In a vehicle's chassis wall, a 10 mm side plate and a 3 mm removable panel meet edge to edge. A part behind each such seam joins them, and also ties floor to top cover.

Requirements:
- 100 a year.
- Floor and cover are 251 mm apart. Each has a 5.5 mm hole on the seam's line, 7.5 mm inward from the wall's inner face.
- Plate and panel each have a column of 5.5 mm holes, 10 mm to either side of the seam, at 20, 125.5 and 231 mm above the floor.
- A deck bolt comes down through the cover's hole, reaches 12 mm below the cover, and pulls or pushes with up to 1 kN.
- A cable duct is fixed to the inward side, on the seam's line, 227 mm above the floor.
- A battery slides past, its side 21 mm from the seam on the panel's side.
- The panel is taken off at every battery change.

One solid bar can take all these screws, so it is sawn from 40 × 15 mm 6061-T6 flat bar, 251 mm long, then drilled and tapped.

The 40 mm width leaves 10 mm from the middle of each column of holes to the bar's edge and stays 1 mm clear of the passing battery. Six threaded holes go right through the 15 mm thickness, so no loose nuts are needed behind the panel that comes off often. Steel screws turned in and out at every battery change would wear out bare aluminium threads, so the holes are drilled 5.2 mm and tapped for M5 wire thread inserts, 10 mm long. These are set from the wall's side, just under the face, and their tangs are broken off. All six holes get one, so that one bar fits at either edge of the panel. The panel's designer is asked for screws without thread locker, which could turn the inserts out with them.

Each end has an M5 thread 14 mm deep. The deck bolt fills 12 mm of the upper one, more than twice its diameter, which suits a 1 kN pull in aluminium. The duct's thread is 9 mm deep from the inward face. It lies between the two columns and below the end thread, so the holes do not meet. The bar stays bare, as it stands inside the closed chassis.

CAD program (CadQuery, mm):

```python
"""Joiner. The upright bar behind each seam between side plate and panel. It stands on the floor at z = 0, and +y points to the wall.
SEAM_ZS and DUCT_Z count from the ground, as FLOOR_Z does."""

import cadquery as cq

CLEARANCE = 168
CHASSIS_TOP = 425
COVER_T = 3
FLOOR_Z, CEILING_Z = CLEARANCE + COVER_T, CHASSIS_TOP - COVER_T
SIDE_H = CEILING_Z - FLOOR_Z
JOINER_W, JOINER_T, JOINER_PITCH = 40, 15, 20
INSERT_D = 6.04  # thread for an M5 wire thread insert, 10 long, set from the wall's side
SEAM_ZS = (191, 296.5, 402)
DUCT_Z = 398
PITCH = {5: 0.8}
SIDES = (-1, 1)


def tapped(d, depth):
    """A tapped blind hole, which enters at the origin against z."""
    core = round(d - PITCH[d], 1)
    core_depth = depth + 3 * PITCH[d]
    return (
        cq.Workplane("XZ")
        .polyline([
            (0, 0.2),
            (d / 2, 0.2),
            (d / 2, -depth),
            (core / 2, -depth),
            (core / 2, -core_depth),
            (0, -core_depth - 0.3 * core),
        ])
        .close()
        .revolve(360, (0, 0), (0, 1))
    )


inserts = (
    cq.Workplane("XZ")
    .pushPoints([(s * JOINER_PITCH / 2, z - FLOOR_Z) for s in SIDES for z in SEAM_ZS])
    .circle(INSERT_D / 2)
    .extrude(JOINER_T, both=True)
)
duct = tapped(5, 9).rotate((0, 0, 0), (1, 0, 0), 90).translate((0, -JOINER_T / 2, DUCT_Z - FLOOR_Z))
bottom = tapped(5, 14).rotate((0, 0, 0), (1, 0, 0), 180)
top = tapped(5, 14).translate((0, 0, SIDE_H))

result = (
    cq.Workplane("XY")
    .box(JOINER_W, JOINER_T, SIDE_H, centered=(True, True, False))
    .cut(inserts)
    .cut(duct)
    .cut(bottom)
    .cut(top)
)
```
